Both joints at the ends of a robot's thigh are driven from one side and need a plain bearing on the other. This part provides the two bearings and closes the thigh behind its servos.

Datum: the thigh's middle; x along it, z across.
- Pivots: M3 screw tips at x = ±24.5, entering 3.8 mm from outside. They are fixed in the neighbouring limbs, which turn up to 90° each way.
- The limb beyond the knee has a plate that begins 15 mm from the pivot.
- One M3 screw at the datum, drawn to 150 N, clamps the thigh and locates this part.
- Two spacers of sheet 4.6 to 5.4 mm thick, at x = ±5.2, bear on the inner face. Each straddles a core 10 mm wide with 0.3 mm of play.
- The servos' bases lie 0.2 mm behind the inner face.
- Loads: 13 N on one pivot in a landing, and about 0.2 N m trying to turn the part about the middle screw.
- 3,000 a year.

Screw tips turning slowly under 13 N need no bushes. On 3 mm of diameter and 3.8 mm of depth the pressure is 13 / (3 × 3.8) = 1.1 MPa, which plain acrylic can bear. So the part is a 5 mm plate, laser-cut, with its three holes drilled to 3.1 mm. The pivot holes have a 0.3 mm lead-in on the outside, where the screws enter.

The outline is a lens, 58 by 17 mm: deep in the middle, where the spacers press, and 4.5 mm in radius at the ends. That leaves 2.95 mm of wall round each pivot and keeps well clear of the knee's 15 mm.

Open notches in the long edges take the spacers' prongs with play, so they do not fight the middle screw over position. The pivots set the plate's angle before that screw is tightened, and friction then holds it. I estimate that at 0.36 N m, still to be tested. Two oval windows lighten the plate.

The model, in OpenSCAD:

```openscad
// Thigh back plate, drawn flat: y runs across the thigh, and the inner face is z = 0.

$fn = 96;
eps = 0.01;

T = 5;  // cast acrylic, for every plate; it comes 4.6 to 5.4 thick
SHEET_TOL = 0.4;
PLAY = 0.3;  // between cut faces, and round a bought part
SLOT = T + SHEET_TOL + 0.1;  // takes the thickest sheet
PIVOT_LEAD_IN = 0.3;
PIVOT_HOLE = 3.1;  // drilled; an M3 screw runs in it, or is located by it
SERVO_L = 22.5;
SERVO_END = 6;  // shaft to the nearer end
FEMUR = 49;
SPACER_GRIP = 10;
SPACER_X = FEMUR / 2 - (SERVO_L - SERVO_END) - PLAY - T / 2;  // from the thigh's middle
BACK_H = 17;
BACK_END_R = 4.5;
BACK_EYE = [11, 7, 2.8];  // length, width, end radius
BACK_EYE_X = 13;

function polar(centre, radius, angle) = centre + radius * [cos(angle), sin(angle)];

// Points from one angle up to the other, without the last
function arc(centre, radius, start, end, steps = $fn / 2) =
    [for (i = [0 : steps - 1]) polar(centre, radius, start + (end - start) * i / steps)];

// Four tangent arcs, long along x.
module oval(length, width, end_radius) {
    centre = length / 2 - end_radius;
    side_radius = (centre^2 + width^2 / 4 - end_radius^2) / (width - 2 * end_radius);
    side_y = side_radius - width / 2;
    a = atan2(side_y, centre);  // where the arcs meet
    polygon(concat(
        arc([centre, 0], end_radius, -a, a),
        arc([0, -side_y], side_radius, a, 180 - a),
        arc([-centre, 0], end_radius, 180 - a, 180 + a),
        arc([0, side_y], side_radius, 180 + a, 360 - a)
    ));
}

module pivot_hole() {
    translate([0, 0, -eps])
        cylinder(d = PIVOT_HOLE, h = T + 2 * eps);
}

module lead_in() {
    translate([0, 0, T - PIVOT_LEAD_IN])
        cylinder(r1 = PIVOT_HOLE / 2, r2 = PIVOT_HOLE / 2 + PIVOT_LEAD_IN + eps,
                 h = PIVOT_LEAD_IN + eps);
}

difference() {
    linear_extrude(T)
        difference() {
            oval(FEMUR + 2 * BACK_END_R, BACK_H, BACK_END_R);
            for (x = [-BACK_EYE_X, BACK_EYE_X])
                translate([x, 0])
                    oval(BACK_EYE[0], BACK_EYE[1], BACK_EYE[2]);
            for (x = [-SPACER_X, SPACER_X], y = [-1, 1] * (SPACER_GRIP + T) / 2)
                translate([x, y])
                    square([SLOT, T], center = true);
        }
    pivot_hole();
    for (x = [-FEMUR / 2, FEMUR / 2])
        translate([x, 0, 0]) {
            pivot_hole();
            lead_in();
        }
}
```
